Close the gap between a mower's rear bumper and its right-hand side plate, so that branches stay away from the track motor inside. Sizes run right from the centreline, forward from the bumper's inner skin, and up from the floor. The bumper ends in an edge through (222, 48, 275), (255, 0, 250) and (262, 0, 168), to which the new piece joins. The side plate's inner face is at 450 and its rear end 100 forward. A 60 mm square cross tube runs from side plate to side plate; its rear face is 108 forward, and it reaches from z = 105 to 165. The motor begins 178 forward and reaches up to z = 238; the hose fittings on top of it begin 204 forward. The outer end is free and may be pushed forward with 500 N. Mud and stones strike it. Build 150 a year.

The piece hangs from one edge only, so it needs an angle section rather than a flat sheet. A face and a sloping top are folded from one 4 mm S235 blank, with a single bend of about 66 degrees. 500 N at the tip, up to 222 mm out, makes 111 N·m at the joint. The angle's section modulus there is about 3.5 cm³, so the stress is some 32 MPa. The inner edges follow the bumper's, for a continuous weld. The face sweeps forward as it goes out and ends 446 mm from the centreline, 4 mm short of the side plate, and passes about 4 mm behind the cross tube. It deepens from 82 mm at the joint to 105 mm at the tip. The top's front edge is cut in steps; it passes above the motor's rear end and stays clear of the hose fittings.

CAD program (build123d, mm):

```python
"""Right bumper wing.

x runs left from the centreline, so the piece lies at negative x; it is drawn as the left one and mirrored.
y runs rearward, with the bumper's inner skin at y = 696; z runs up from the floor.
"""

import math
from build123d import *

Y = Vector(0, 1, 0)
Z = Vector(0, 0, 1)
BUMPER_T, BUMPER_Y = 4, 696
BUMPER_EDGE, BUMPER_NOSE, BUMPER_CHIN, BUMPER_TIP = Vector(222, 648, 275), Vector(255, BUMPER_Y, 250), Vector(262, BUMPER_Y, 168), Vector(444, 590, 205)


def sind(a):
    return math.sin(math.radians(a))


def cosd(a):
    return math.cos(math.radians(a))


def tand(a):
    return math.tan(math.radians(a))


def face_through(a, b, c, up):
    """The plane through three points, facing up; its x runs from a to b."""
    normal = (b - a).cross(c - a)
    return Plane(a, b - a, normal if normal.dot(up) > 0 else -normal)


def onto(plane, p, way):
    """p, moved along way into the plane."""
    return Vector(p) + way * ((plane.origin - Vector(p)).dot(plane.z_dir) / way.dot(plane.z_dir))


def fold(t, grow, *panels, r=None):
    """Folded sheet, t thick. The panels are polygons on one skin, and the metal lies toward grow from the first.
    Each further panel is a flange: its first two points lie on an edge of an earlier one. r is the inside radius."""
    r = r or t
    panels = [[Vector(p) for p in panel] for panel in panels]
    ups, bends = [face_through(*panels[0][:3], Vector(grow)).z_dir], []
    for k, panel in enumerate(panels[1:], 1):
        a, b = panel[:2]
        along = (b - a).normalized()
        j, p, q = next((j, p, q) for j, old in enumerate(panels[:k]) for p, q in zip(old, old[1:] + old[:1]) if all(((p - e).length + (q - e).length) - (q - p).length < 1e-4 for e in (a, b)))
        winding = sum((u.cross(v) for u, v in zip(panels[j], panels[j][1:] + panels[j][:1])), Vector())
        out, on = (q - p).cross(winding).normalized(), (panel[2] - a - along * (panel[2] - a).dot(along)).normalized()
        angle = math.degrees(math.atan2(on.dot(ups[j]), on.dot(out)))
        ups.append(ups[j] * cosd(angle) - out * sind(angle))
        panel[:] = [e - ups[k] * (e - a).dot(ups[k]) for e in panel]
        skin = r + t if angle > 0 else -r
        bends.append((j, k, a, b, out, on, angle, skin, abs(skin * tand(angle / 2))))
    faces = [Face(Wire.make_polygon(panel)) for panel in panels]
    for j, k, a, b, out, on, angle, skin, back in bends:
        past = (b - a).normalized() * max(1.5 * t, 2 * back)
        for i, way in ((j, -out), (k, on)):
            strip = Face(Wire.make_polygon([a - past + way * back, b + past + way * back, b + past - way * 0.01, a - past - way * 0.01]))
            faces[i] = max(faces[i].cut(strip).faces(), key=lambda f: f.area)
    solids = [Solid.extrude(face, up * t) for face, up in zip(faces, ups)]
    for j, k, a, b, out, on, angle, skin, back in bends:
        along, low, high = (b - a).normalized(), 0, (b - a).length
        for i, start in ((j, a - out * back), (k, a + on * back)):
            ends = [(Vector(v) - start).dot(along) for v in faces[i].vertices() if (Vector(v) - start).cross(along).length < 1e-4]
            low, high = max(low, min(ends)), min(high, max(ends))
        p, q = a - out * back + along * low, a - out * back + along * high
        solids.append(Solid.revolve(Face(Wire.make_polygon([p, q, q + ups[j] * t, p + ups[j] * t])), abs(angle), Axis(p + ups[j] * skin, out.cross(ups[j]) * math.copysign(1, angle))))
    add(solids[0].fuse(*solids[1:], tol=1e-5))


def make_left_bumper_wing():
    top = face_through(BUMPER_NOSE, BUMPER_TIP, BUMPER_EDGE, Z)
    face = face_through(BUMPER_NOSE, BUMPER_TIP, BUMPER_CHIN, Y)
    with BuildPart() as p:
        fold(BUMPER_T, Y, [BUMPER_NOSE, BUMPER_TIP, onto(face, (BUMPER_TIP.X, 0, 100), Y), BUMPER_CHIN], [BUMPER_NOSE, BUMPER_TIP, *(onto(top, (u, v, 0), Z) for u, v in ((430, 557), (408, 548), (405, 520), (392, 506))), BUMPER_EDGE])
    return p.part


part = make_left_bumper_wing()

with BuildPart() as p:
    add(part)
    mirror(about=Plane.YZ, mode=Mode.REPLACE)

result = p.part
```
